This is the line or neutral pin of a 16 A plug, two per plug, 400,000 a year. It carries the current from a stranded copper core into an outlet's spring contact.

Measure from the floor of the plug's recess. Ahead of it the pin is 5 x 2 mm in section and 14.5 mm long. It enters a slot 6.6 x 2.7 mm whose centre may be 0.67 mm off, then spreads two spring leaves that rest 1.2 mm apart. Behind the floor, glass-filled plastic is moulded round the pin for 7.5 mm and must hold it against 30 N either way.

The core has 2.08 mm² of copper in a loose bundle 1.9 mm across, and its insulation begins 16 mm behind the floor. The joint is made after moulding, by a die that needs 3 mm of clearance from the plastic. Pins may run at 70 °C, indoors.

A solid pin with a tubular tail suits cold heading from 4 mm wire. I use C260 brass, which heads well and conducts, with nickel plating against tarnish.

The tip is bevelled at 10° on both faces down to 1 mm thick, and narrows to 3.4 mm wide. That gives 0.85 mm a side in the slot's height, more than the 0.67 mm it may be off, and a centred tip slips between the leaves before it spreads them.

A collar, 6.6 mm across and 1.2 mm thick, sits 1.1 mm behind the floor. Its rear face has about 22 mm² of bearing, so 30 N makes 1.4 MPa.

The stem is 4 mm round. Its barrel starts as a 2.3 mm bore with a 3.2 mm funnel to gather the strands. The crimp, 4 mm long, begins 3.5 mm clear of the plastic. It is drawn closed: 3.6 mm outside and 1.47 mm inside, which squeezes the copper to 82% of its section.

The model, in OpenSCAD:

```openscad
// Blade. Its tip points to -y, and y = 0 lies 2 mm behind the recess floor, which is at FLOOR_Y.

$fn = 96;

WIRE_D = 1.47;
BRUSH_Y = 8;
CRIMP_Y = 9;
CRIMP_END = 13;
SHROUD_L = 22;
RECESS_L = 20;
FLOOR_Y = RECESS_L - SHROUD_L;
BLADE_W = 5;
BLADE_T = 2;
BLADE_L = 14.5;
TIP_L = 1.5;
TIP_W = 3.4;
BEVEL = 0.5;
BEVEL_ANGLE = 10;
// anchors a blade in the floor
COLLAR_D = 6.6;
COLLAR_Y = -0.9;
COLLAR_L = 1.2;
// the stem's hollow end is a crimp barrel with a funnel
STEM_D = 4;
BORE_D = 2.3;
MOUTH_D = 3.2;
CRIMPED_D = 3.6;
TAIL_END = 13.6;

eps = 0.01;

tip = FLOOR_Y - BLADE_L;
face = BLADE_T / 2;
back = COLLAR_Y + COLLAR_L;
corner = norm([BLADE_W, BLADE_T]) / 2;

// collar, stem and the hollow, crimped tail
module stem() {
    rotate([-90, 0, 0])
        rotate_extrude()
            polygon([
                [0, COLLAR_Y],
                [COLLAR_D / 2, COLLAR_Y],
                [COLLAR_D / 2, back],
                [STEM_D / 2, back],
                [STEM_D / 2, BRUSH_Y],
                [CRIMPED_D / 2, CRIMP_Y],
                [CRIMPED_D / 2, CRIMP_END],
                [STEM_D / 2, TAIL_END],
                [MOUTH_D / 2, TAIL_END],
                [WIRE_D / 2, CRIMP_END],
                [WIRE_D / 2, CRIMP_Y],
                [BORE_D / 2, BRUSH_Y],
                [0, BRUSH_Y]
            ]);
}

// the flat blade
module flat_blade() {
    root = COLLAR_Y + eps;  // reaches into the collar
    bevel_end = tip + BEVEL / tan(BEVEL_ANGLE);
    slope = (corner - TIP_W / 2) / TIP_L;

    intersection() {
        // lead-in on both faces
        rotate([90, 0, 90])
            linear_extrude(height = BLADE_W, center = true)
                polygon([
                    [tip, BEVEL - face],
                    [bevel_end, -face],
                    [root, -face],
                    [root, face],
                    [bevel_end, face],
                    [tip, face - BEVEL]
                ]);

        // the cone that narrows the tip
        translate([0, tip, 0])
            rotate([-90, 0, 0])
                cylinder(h = root - tip, r1 = TIP_W / 2, r2 = TIP_W / 2 + slope * (root - tip));
    }
}

union() {
    stem();
    flat_blade();
}
```
